Halfway up a robot's torso, a shelf ties four 20 x 20 mm uprights at (±150, ±110) mm and carries a 0.85 kg computer, while the frame resists a 100 N push to the rear at the head; 100 a year. From the middle of its top, y to the rear: M5 bolts cross the uprights fore and aft 17 mm lower, the computer has four M4 screws 75 mm apart in a square about (0, -10), and a fan bracket has M4 screws at (±28, 70). Cover blocks bolt on with M4 at x = ±206, y = ±22, also 17 mm lower, a thumb screw M5 enters the middle of the rear at that level, and bushings need 30 mm holes at (±85, 90) and a 20 mm hole at (0, -85).

Everything on the sides bolts on 17 mm below the top, so the sheet's edges fold down and become the mounting faces. One laser cut blank of 3 mm 5052 aluminium does it; this alloy bends without cracking.

The front and rear flanges are 30 mm deep and lie against the outer faces of the uprights. The top stops at x = ±139, 1 mm short of the uprights, while the lower 21 mm of each flange run on across them to take the bolts. Depth there helps to keep the frame from racking sideways. It adds next to nothing against the push to the rear at the head, which bends the flat top between the flanges: the uprights and the corner brackets at their ends take that.

Two wings, 80 mm wide, pass between the uprights and fold down at x = ±206 to meet the cover blocks. The fan bracket, the blocks and the thumb screw get holes for press nuts, because nobody can hold a loose nut there later. The computer is screwed from below through plain holes.

The model, in OpenSCAD:

```openscad
// Middle shelf.

$fn = 96;

DRAIN_Y = -85;
VESA = 75;  // VESA MIS-D 75, four M4
WAY_D = 30;
WAY = [85, 90];
TUBE_WAY_D = 20;
UPRIGHT = 20;
UPRIGHT_AT = [150, 110];
SHELF_T = 3;
SHELF_FLANGE = 30;
SHELF_SCREW_DROP = 17;
WING_W = 80;
WING_REACH = 205.7;  // from the middle to a wing's outer face
SHELF_HALF = [UPRIGHT_AT[0] - UPRIGHT / 2 - 1, UPRIGHT_AT[1] + UPRIGHT / 2 + SHELF_T];
SIDE_BOSS_Y = 22;
COMPUTER_HOLES = [VESA / 2, VESA / 2];
NAV_AT = [0, -10];
FAN_SCREW = [28, 70];
CLEAR_4 = 4.5;  // ISO 273, medium
CLEAR_5 = 5.5;
CLINCH_4 = 5.4;
CLINCH_5 = 6.4;
SIDES = [-1, 1];
eps = 0.01;

function four(x, y) = [[-x, -y], [x, -y], [-x, y], [x, y]];
function pair(x, y = 0) = [[-x, y], [x, y]];
function around(centre, spots) = [for (spot = spots) centre + spot];

NAV_SCREWS = around(NAV_AT, four(COMPUTER_HOLES[0], COMPUTER_HOLES[1]));

// A block with its two upper corners rounded.
module arch(half, low, top, radius) {
    hull() {
        for (side = SIDES)
            translate([side * (half - radius), top - radius])
                circle(radius);
        translate([-half, low])
            square([2 * half, 1]);
    }
}

// The section of bent sheet, half wide to its outer faces, with its top at 0.
module bent(half, thickness, radius) {
    difference() {
        arch(half, -SHELF_FLANGE, 0, radius + thickness);
        arch(half - thickness, -SHELF_FLANGE - eps, -thickness, radius);
    }
}

module ways(diameter, spots) {
    for (spot = spots)
        translate([spot[0], spot[1], -SHELF_T - eps])
            cylinder(d = diameter, h = SHELF_T + 2 * eps);
}

// Its top is z = 0. Front and back flanges bolt to the uprights, the wings carry the cover blocks.
module shelf() {
    flange = SHELF_HALF[1] - SHELF_T / 2;
    upright_span = 2 * UPRIGHT_AT[0] + UPRIGHT;

    difference() {
        union() {
            rotate([90, 0, 90])
                linear_extrude(height = 2 * SHELF_HALF[0], center = true)
                    bent(SHELF_HALF[1], SHELF_T, SHELF_T);
            rotate([90, 0, 0])
                linear_extrude(height = WING_W, center = true)
                    bent(WING_REACH, SHELF_T, SHELF_T);
            for (side = SIDES)
                translate([-upright_span / 2, side * flange - SHELF_T / 2, -SHELF_FLANGE])
                    cube([upright_span, SHELF_T, SHELF_FLANGE - 3 * SHELF_T]);
        }

        // through both wings
        for (side = SIDES)
            translate([0, side * SIDE_BOSS_Y, -SHELF_SCREW_DROP])
                rotate([0, 90, 0])
                    cylinder(d = CLINCH_4, h = 2 * WING_REACH + 2, center = true);

        // through both flanges, into the uprights
        for (spot = pair(UPRIGHT_AT[0]))
            translate([spot[0], 0, -SHELF_SCREW_DROP])
                rotate([90, 0, 0])
                    cylinder(d = CLEAR_5, h = 2 * SHELF_HALF[1] + 2, center = true);

        // for the hatch's thumb screw
        translate([0, flange, -SHELF_SCREW_DROP])
            rotate([90, 0, 0])
                cylinder(d = CLINCH_5, h = 2 * SHELF_T, center = true);

        ways(WAY_D, pair(WAY[0], WAY[1]));
        ways(CLEAR_4, NAV_SCREWS);
        ways(CLINCH_4, pair(FAN_SCREW[0], FAN_SCREW[1]));
        ways(TUBE_WAY_D, [[0, DRAIN_Y]]);
    }
}

shelf();
```
